A crane's stabiliser leg hangs on a 46 mm square steel beam with 5 mm corner radii, which is pulled out sideways by hand; this part guides it, 120 a year, between a deck and a pedestal top 60 mm apart. Measured outward from the machine's middle, the pushed-in beam's head stops at 248.7. When it is out, its tail lies at 65 and the foot, at 798, pushes up with 10 kN. The pedestal top ends at 165. Beyond it a spring plunger with an M20 thread, held by a nut welded on top of this part, locks the beam from above at 210. From below, an M10 stop screw reaches into the beam's groove at 90, an M8 × 1 sensor watches the tail at 71, and two 12.2 mm plastic glides, 24 apart, carry the beam's weight at 234. A 16 mm wide bar will be welded across the top at the outer end.

The foot's 10 kN becomes a couple inside the sleeve: 10 × 733 / 183 = 40 kN up at the mouth and 30 kN down at the tail. A closed section takes both, so I use standard square tube 60 × 60 × 5 in S355, which also fills the height between deck and pedestal top. Its 50 mm inside leaves the beam room on the glides, even where a tube comes out narrow. The weld bead inside the tube must lie in a side wall: on the floor it could hold the loaded tail off the sensor, and on the roof the beam would press on it.

It is sawn to 496, or 248 either side of the middle, which is as long as the pushed-in head allows. Length at the mouth shortens the beam's overhang.

The top wall has one 22 mm hole for the plunger. The bottom wall has two 12 mm holes that grip the glides. The M10 and M8 × 1 threads are tapped only after welding, through deck and sleeve together, so the two can't be out of line.

The model, in CadQuery:

```python
"""Beam sleeve."""

import cadquery as cq

SIDES = (1, -1)  # toward +x, toward -x
CLEAR = {3: 3.4, 4: 4.5, 5: 5.5, 6: 6.6, 8: 9, 10: 11, 12: 13.5, 16: 17.5, 20: 22}  # ISO 273 medium
TUBE = 60
SLEEVE_L = 496
SLEEVE_WALL = 5
PLUNGER_Y = 210
BEAM_STOP_Y = 90
FOOT_SENSOR_Y = 71
FOOT_SENSOR_M = 8
GLIDE_D = 12
GLIDE_X = 12
GLIDE_INSET = 14
STOP_M = 10
PLUNGER_M = 20


def square_tube(size, wall, length):
    """Cold-formed hollow section to EN 10219."""
    outside = cq.Workplane("XZ").rect(size, size).extrude(length / 2, both=True).edges("|Y").fillet(2 * wall)
    bore = size - 2 * wall
    inside = cq.Workplane("XZ").rect(bore, bore).extrude(length / 2, both=True).edges("|Y").fillet(wall)
    return outside.cut(inside)


FLOOR_GLIDES = [(s * GLIDE_X, SLEEVE_L / 2 - GLIDE_INSET) for s in SIDES]

tube = (
    square_tube(TUBE, SLEEVE_WALL, SLEEVE_L)
    .copyWorkplane(cq.Workplane("XY"))
    .pushPoints([(0, PLUNGER_Y)])
    .circle(CLEAR[PLUNGER_M] / 2)
    .cutBlind(TUBE)
)
for d, y in ((STOP_M, BEAM_STOP_Y), (FOOT_SENSOR_M, FOOT_SENSOR_Y)):  # tapped together with the deck
    tube = tube.pushPoints([(0, y)]).circle(d / 2).cutBlind(-TUBE)
tube = tube.pushPoints(FLOOR_GLIDES).circle(GLIDE_D / 2).cutBlind(-TUBE)

result = tube
```
